- Supports the end of a 25 mm steel shaft in a frame side plate.
- The plate is 4 mm thick with a 32 mm hole. Take its outer face as datum.
- On the main shaft, the rotating tube ends 6.5 mm inside the datum. A 35 mm collar turns 8.5 mm outside it and must not rub on the plate.
- Journals measure 24.94 to 25 mm.
- A 50 mm² copper braid earths the main shaft to the frame, so the bush need not conduct.
- Braking a stroke loads it radially with about 2.1 kN on average. About 1 kN is held for months while the switch is closed. The shaft swings 56° in a fraction of a second, a few times a year.
- It must stay in the plate before the shaft is fitted, without screws.
- Dusty indoor room; regreasing is rare.
- Four per switch, 8,000 a year.

Rare movement after long standing calls for a bearing that won't rust to its shaft. Acetal does that, and it is springy enough to hold itself in the plate. It turns easily from rod.

A 32.7 mm lip, 1.8 mm long, squeezes through the 32 mm hole and springs out behind it. The 31.9 mm neck is 4.2 mm long for the 4 mm plate.

Outside, a 44 mm flange 8 mm thick gives the collar a plastic face to run against and keeps it off the steel. It also brings the bearing length to 14 mm, so the braking load gives 2,100/(25 × 14) = 6.0 MPa. The 25.2 mm bore leaves at least 0.2 mm of play. Overall, the bush ends 0.5 mm short of both tube and collar.

CAD program (FreeCAD, mm):

```python
"""Shaft bush. z = 0 is its inner end and z points outward; the plate's outer face is at z = 6."""

import FreeCAD as App
import Part
from FreeCAD import Vector

EDGE = 0.5
SHAFT_D = 25
SHAFT_BORE = SHAFT_D + 0.2
SHAFT_BUSH = [(32.7, 1.8), (31.9, 4.2), (44, 8)]


def profile(steps, edges=(EDGE, EDGE)):
    """The outside of a stepped shaft as (radius, z), with a chamfer at each end."""
    points, z = [], 0
    for d, length in steps:
        points += [(d / 2, z), (d / 2, z + length)]
        z += length
    (first, _), (last, _), (a, b) = points[0], points[-1], edges
    return [(first - a, 0), (first, a), *points[1:-1], (last, z - b), (last - b, z)]


def revolved(points, bore):
    corners = [(bore / 2, points[0][1]), *points, (bore / 2, points[-1][1])]
    wire = Part.makePolygon([Vector(r, 0, z) for r, z in corners + corners[:1]])
    return Part.Face(wire).revolve(Vector(0, 0, 0), Vector(0, 0, 1), 360)


result = revolved(profile(SHAFT_BUSH), SHAFT_BORE)
Part.show(result)
```
